- Two of these blocks hold a toy robot's head up on its frame.
- Datum: the point where an upright pin leaves the frame's flat top. The pin is 4.85 mm thick, with friction ribs and 5.5 mm lips; its tip ends 8.0 mm above the frame.
- Two level pins of the same section enter from the front, 4.1 mm above the frame and 8 mm to either side of the upright one. Their holes run fore and aft through 7.8 mm, centred on the upright pin.
- Pin holes in this system are 4.9 mm, with counterbores of 6.2 x 0.8 mm.
- Behind, a round post 7.3 mm thick stands on the frame, its axis 16 mm from the datum.
- A finger pushes the head back with 5 N, 40.6 mm above the frame, shared by both blocks. A pin pulls out at about 30 N.
- 20,000 a year, for indoor use.

The push gives each block 5 x 40.6 / 2 = 101 N mm, which tries to tip it backward off its upright pin. I answer with a heel that lies on the frame and reaches 11.6 mm behind the pin. The pin is then pulled with 101 / 11.6 = 9 N, well below 30. The heel stops 0.75 mm short of the post.

The body is a short beam, 23.4 mm long and 7.8 mm thick, with two level holes 16 mm apart and an upright one between them. Its flat sole sits 4.1 mm below the level holes, so it bears on the frame.

The heel is 7.8 mm wide and 2 mm thick. Without its rib it would see 9 N x 7.7 mm on 5.2 mm³, 13 MPa at its root. A tapering rib, 1.5 mm thick, stiffens it further.

I mould it in ABS. The halves form the level holes and the heel; two slides, square to the pull, form the upright hole. The lower slide also forms the flat sole, which has no draft along the pull.

The part in FreeCAD (millimetres):

```python
"""Cross block. Its origin lies on the upright pin's axis, level with the level holes and 4.1 above the frame; its y points down to the sole, and its z back along the heel."""

import math
import FreeCAD as App
import Part
from FreeCAD import Vector

PITCH = 8
BEAM_T, BEAM_W = 7.8, 7.4
HOLE_D, SEAT_D, SEAT_H, HOLE_LEAD = 4.9, 6.2, 0.8, (0.02, 0.2)  # pin hole, its counterbores and its lead-in
DRAFT = 0.6
SEAT_DRAFT = 4
SOLE = PITCH - BEAM_T / 2
HEEL_L, HEEL_T, HEEL_RIB = 11.6, 2, (1.5, 5)  # a cross block stands on the frame, and its heel takes a push on the head
FIT = 0.1


def mouth(depth, beyond=1):
    """A pin hole from a face at z = 0 down to depth, with its counterbore; it runs on above the face. It grips, so it has no draft."""
    points = [(0, -depth), (HOLE_D / 2, -depth), (HOLE_D / 2, -SEAT_H - HOLE_LEAD[1]), (HOLE_D / 2 + HOLE_LEAD[0], -SEAT_H), (SEAT_D / 2, -SEAT_H),
              (SEAT_D / 2 + (SEAT_H + beyond) * math.tan(math.radians(SEAT_DRAFT)), beyond), (0, beyond)]
    profile = Part.makePolygon([Vector(x, 0, z) for x, z in points + points[:1]])
    return Part.Face(profile).revolve(Vector(0, 0, 0), Vector(0, 0, 1), 360)


def pin_hole(length=BEAM_T):
    """A pin hole along z, counterbored at both ends."""
    top = mouth(length / 2)
    bottom = top.mirror(Vector(0, 0, 0), Vector(0, 0, 1))
    top.translate(Vector(0, 0, length / 2))
    bottom.translate(Vector(0, 0, -length / 2))
    return top.fuse(bottom).removeSplitter()


def slot(radius, z):
    """The outline of the beam at height z."""
    x = PITCH
    return Part.Wire([
        Part.LineSegment(Vector(-x, -radius, z), Vector(x, -radius, z)).toShape(),
        Part.Arc(Vector(x, -radius, z), Vector(x + radius, 0, z), Vector(x, radius, z)).toShape(),
        Part.LineSegment(Vector(x, radius, z), Vector(-x, radius, z)).toShape(),
        Part.Arc(Vector(-x, radius, z), Vector(-x - radius, 0, z), Vector(-x, -radius, z)).toShape(),
    ])


def rectangle(width, y0, y1, z):
    """A rectangle at height z, centred on x = 0."""
    x = width / 2
    return Part.makePolygon([Vector(-x, y0, z), Vector(x, y0, z), Vector(x, y1, z), Vector(-x, y1, z), Vector(-x, y0, z)])


def heel(length):
    """The heel from z = 0, with draft on all sides but the sole."""
    inset = length * math.tan(math.radians(DRAFT))
    return Part.makeLoft([rectangle(BEAM_T, SOLE - HEEL_T, SOLE, 0),
                          rectangle(BEAM_T - 2 * inset, SOLE - HEEL_T + inset, SOLE, length)], True, True)


inset = BEAM_T / 2 * math.tan(math.radians(DRAFT))
beam = Part.makeLoft([slot(BEAM_W / 2, 0), slot(BEAM_W / 2 - inset, BEAM_T / 2)], True, True)
half = beam.fuse(heel(BEAM_T / 2)).removeSplitter()
block = half.fuse(half.mirror(Vector(0, 0, 0), Vector(0, 0, 1))).removeSplitter()
block = block.fuse(heel(HEEL_L)).removeSplitter()

sections = []
for z, width, height in ((BEAM_T / 2, *HEEL_RIB), (HEEL_L - 1, HEEL_RIB[0] - 2 * FIT, FIT)):
    sections.append(rectangle(width, SOLE - HEEL_T - height, SOLE - HEEL_T / 2, z))
block = block.fuse(Part.makeLoft(sections, True, True)).removeSplitter()

for x in (-PITCH, PITCH):
    block = block.cut(pin_hole().translated(Vector(x, 0, 0)))
block = block.cut(pin_hole().rotated(Vector(0, 0, 0), Vector(1, 0, 0), 90))

result = block.removeSplitter()
Part.show(result)
```
